A satellite receiver with a compass stands on a thin mast above a drone's lid. Please design the foot of that mast.

The mast is a carbon rod, 4 mm in diameter and 80 long, to be bonded in; its upper end must be 94 mm above the lid. The receiver weighs 28 g. Expect a knock of 20 N up there. The compass must never turn against the aircraft, and must come back to the same heading after service.

With the lid's upper face and the mast's axis as datum: the lid is nylon, 4 mm thick here, with a 6.6 mm hole on the axis and two 2 mm holes at radius 7.7, at 90 and 225 degrees. A wide washer of 1.6 mm and a thin M6 nut of 3 mm go underneath. Another antenna leaves you a radius of 12 mm. Outdoor use; 60 a year.

Everything here but the two pin holes is round about one axis, so it is turned from 6061 bar.

The knock makes 20 N x 94 mm = 1.9 N m. A foot 20 mm across levers it over a 10 mm radius, so the stud sees about 190 N, or 11 MPa at its 4.6 mm relief. The M6 stud is 11 mm long: lid, washer and nut take 8.6.

Above the foot a 12 mm neck rises to 34 mm, with a 4.1 mm socket 20 deep for the rod and its glue. The socket's floor, 14 mm up, puts the rod's end at 94.

Heading is kept by two 2 mm pins pressed into the foot, in holes reamed to 1.98. Because they are set unevenly, the foot goes on one way only. The neck is slim enough to clear them. The jig that reams these holes also drills the lid, so the two patterns agree.

The model, in CadQuery:

```python
"""Mast base."""

import math
import cadquery as cq

MAST_BASE_D, MAST_BASE_H, MAST_FOOT_D, MAST_FOOT_T, MAST_STUD_L, MAST_SOCKET = 12, 34, 20, 3, 11, 20
STUD_RELIEF = 2
STUD_ROOT_D = 4.6
MAST_PIN = (2, 6)
MAST_PIN_R = 7.7
MAST_PIN_ANGLES = (90, 225)
MAST_D = 4
BOND = 0.1


def polar(r, angle):
    return r * math.cos(math.radians(angle)), r * math.sin(math.radians(angle))


def point_of(d):
    """Length of a 118 degree drill point."""
    return d / 2 / math.tan(math.radians(59))


def drilled(d, deep, lead_in, z):
    """A blind drilled hole down from height z, as a solid to cut."""
    return (
        cq.Workplane("XZ", origin=(0, 0, z))
        .polyline([(0, 0), (0, -deep - point_of(d)), (d / 2, -deep), (d / 2, -lead_in), (d / 2 + lead_in, 0)])
        .close()
        .revolve(360, (0, 0, 0), (0, 1, 0))
    )


MAST_PINS = [polar(MAST_PIN_R, a) for a in MAST_PIN_ANGLES]

foot, neck, root = MAST_FOOT_D / 2, MAST_BASE_D / 2, STUD_ROOT_D / 2
base = (
    cq.Workplane("XZ")
    .moveTo(0, -MAST_STUD_L)
    .lineTo(root, -MAST_STUD_L)
    .lineTo(3, 0.7 - MAST_STUD_L)
    .lineTo(3, -STUD_RELIEF)
    .lineTo(root, -STUD_RELIEF)
    .lineTo(root, 0)
    .lineTo(foot, 0)
    .lineTo(foot, MAST_FOOT_T - 1)
    .lineTo(foot - 1, MAST_FOOT_T)
    .lineTo(neck + 0.5, MAST_FOOT_T)
    .tangentArcPoint((neck, MAST_FOOT_T + 0.5), relative=False)
    .lineTo(neck, MAST_BASE_H - 1.5)
    .lineTo(neck - 1.5, MAST_BASE_H)
    .lineTo(0, MAST_BASE_H)
    .close()
    .revolve(360, (0, 0, 0), (0, 1, 0))
)
base = base.cut(drilled(MAST_D + BOND, MAST_SOCKET, 0.3, MAST_BASE_H))

pin_holes = cq.Workplane("XY").pushPoints(MAST_PINS).circle((MAST_PIN[0] - 0.02) / 2).extrude(MAST_FOOT_T)

result = base.cut(pin_holes)
```
